- The output arm of a servo; links bolt to it with M3 screws at 21 and 25.2 mm from the shaft's axis.
- Shaft: 25-tooth spline, 5.9 mm over the teeth, 5.3 mm at the roots, with an M3 thread in its end.
- Datum: the shaft's end face. The servo's fixed boss lies 4.0 mm below it. Everything, with the screw's head, must stay within 5 mm above it.
- Stall torque 3.35 N·m, in both directions, or 133 N at the outer hole.
- The arm must have no play on the spline, and come off and go back on with hand tools.
- Seen and touched by users; indoor use.
- Volume: 50,000 a year.

No play, yet removable, means a hub that closes on the spline. A slit of 1.2 mm runs from the back of the hub through the spline to a 3 mm relief hole in the arm. Two M2 screws cross it, one on each side of the shaft, and draw the hub shut on the spline.

The horn is milled from 6061-T6, and the spline is broached. The socket's teeth are 3.3 mm long. At stall they see about 60 MPa, which this alloy takes. The socket is 3.5 mm deep, so the horn runs 0.5 mm above the boss, and a web of 1.8 mm carries the M3 centre screw, whose head sits in a 0.7 mm recess.

The hub is 15.3 mm across and 6 mm high. The arm is 7.9 mm wide and thins to 3.7 mm beyond 12 mm. There, stall bends it with 133 × 13.2 / 38.5 = 46 MPa. Under the two link holes a pad keeps the full 6 mm for the threads.

CAD program (build123d, mm):

```python
"""Horn. Two screws draw the slit hub shut on the spline.

z = 0 is the horn's underside, 3.5 mm below the shaft's end face.
"""

import math
from build123d import *

SCREW_HOLE = 2.2
SPLINE_D = 5.9
SPLINE_TEETH, SPLINE_ROOT_D, SPLINE_LAND, SPLINE_PLAY = 25, 5.3, 0.16, 0.025
HORN_T, HUB_D, ARM_W, ARM_T, BLEND_R = 6.0, 15.3, 7.9, 3.7, 4.0
HORN_HOLES, HORN_THREAD, HORN_SINK_D, HORN_PAD_W = (21.0, 25.2), 3.0, 3.7, 5.7
SLIT, RELIEF_AT, RELIEF_HOLE = 1.2, 9.6, 3.0
RECESS_D, RECESS_DEPTH, CENTRE_HOLE, HORN_EDGE = 8.3, 0.7, 3.2, 0.2
CLAMPS = [(-4.0, -5.6), (-3.5, 4.9)]  # x of each screw's seat and y of its axis
CLAMP_Z, CLAMP_THREAD, CLAMP_ROOM, CLAMP_NOTCH_H, CLAMP_NOTCH_R = 2.3, 2.0, 2.9, 4.7, 1.0
ARM_STEP_AT, SOCKET_DEPTH, SOCKET_TEETH_L, SOCKET_PILOT = 12.0, 3.5, 3.3, 5.3
BASE = (Align.CENTER, Align.CENTER, Align.MIN)


def polar(radius, angle):
    return radius * math.cos(angle), radius * math.sin(angle)


def spline_outline(play=0.0):
    """The corners of the 25T serration; with play, of the socket that takes it."""
    root, tip, pitch = SPLINE_ROOT_D / 2 + play, SPLINE_D / 2 + play, 2 * math.pi / SPLINE_TEETH
    at_root, at_tip = pitch / 2 - (SPLINE_LAND - play) / SPLINE_D, (SPLINE_LAND + play) / SPLINE_D
    return [polar(r, k * pitch + half) for k in range(SPLINE_TEETH) for r, half in ((root, -at_root), (tip, -at_tip), (tip, at_tip), (root, at_root))]


def socket_face(outline, pilot_d):
    with BuildSketch() as socket:
        Polygon(*outline, align=None)
        Circle(pilot_d / 2)
    return socket.sketch


def horn_face():
    """Hub and arm in plan; the arm points to -y."""
    with BuildSketch() as plan:
        Circle(HUB_D / 2)
        SlotCenterPoint((0, -HORN_HOLES[1] / 2), (0, 0), ARM_W)
        fillet([v for v in plan.vertices() if -HUB_D / 2 < v.Y < -1], BLEND_R)
    return plan.sketch


def horn_pad_face():
    with BuildSketch() as pad:
        SlotCenterPoint((0, -sum(HORN_HOLES) / 2), (0, -HORN_HOLES[0]), HORN_PAD_W)
    return pad.sketch


with BuildPart() as horn:
    extrude(horn_face(), amount=HORN_T)
    chamfer(horn.edges().group_by(Axis.Z)[-1], HORN_EDGE)
    with BuildSketch():
        with Locations((0, -ARM_STEP_AT)):
            Rectangle(HUB_D, HORN_HOLES[1], align=(Align.CENTER, Align.MAX))
        add(horn_pad_face(), mode=Mode.SUBTRACT)
    extrude(amount=HORN_T - ARM_T, mode=Mode.SUBTRACT)
    with BuildSketch():
        with Locations(*[(x - HUB_D / 2, y + math.copysign(HUB_D / 2 - CLAMP_ROOM, y)) for x, y in CLAMPS]):
            RectangleRounded(HUB_D, HUB_D, CLAMP_NOTCH_R)
    extrude(amount=CLAMP_NOTCH_H, mode=Mode.SUBTRACT)

    extrude(socket_face(spline_outline(SPLINE_PLAY), SOCKET_PILOT), amount=SOCKET_TEETH_L, mode=Mode.SUBTRACT)
    Cylinder(SOCKET_PILOT / 2, SOCKET_DEPTH, align=BASE, mode=Mode.SUBTRACT)
    with Locations((0, 0, HORN_T)):
        CounterBoreHole(CENTRE_HOLE / 2, RECESS_D / 2, RECESS_DEPTH)
        with Locations((0, -RELIEF_AT)):
            CounterSinkHole(RELIEF_HOLE / 2, RELIEF_HOLE / 2 + HORN_EDGE, counter_sink_angle=90)
        with Locations(*[(0, -radius) for radius in HORN_HOLES]):
            CounterSinkHole(HORN_THREAD / 2, HORN_SINK_D / 2, counter_sink_angle=90)
    for diameter, reach in ((CLAMP_THREAD, HUB_D / 2), (SCREW_HOLE, -HUB_D / 2)):
        with BuildSketch(Plane.YZ):
            with Locations(*[(y, CLAMP_Z) for _, y in CLAMPS]):
                Circle(diameter / 2)
        extrude(amount=reach, mode=Mode.SUBTRACT)
    with Locations((0, -RELIEF_AT, 0)):
        Box(SLIT, RELIEF_AT + HUB_D, HORN_T, align=(Align.CENTER, Align.MIN, Align.MIN), mode=Mode.SUBTRACT)

result = horn.part
```
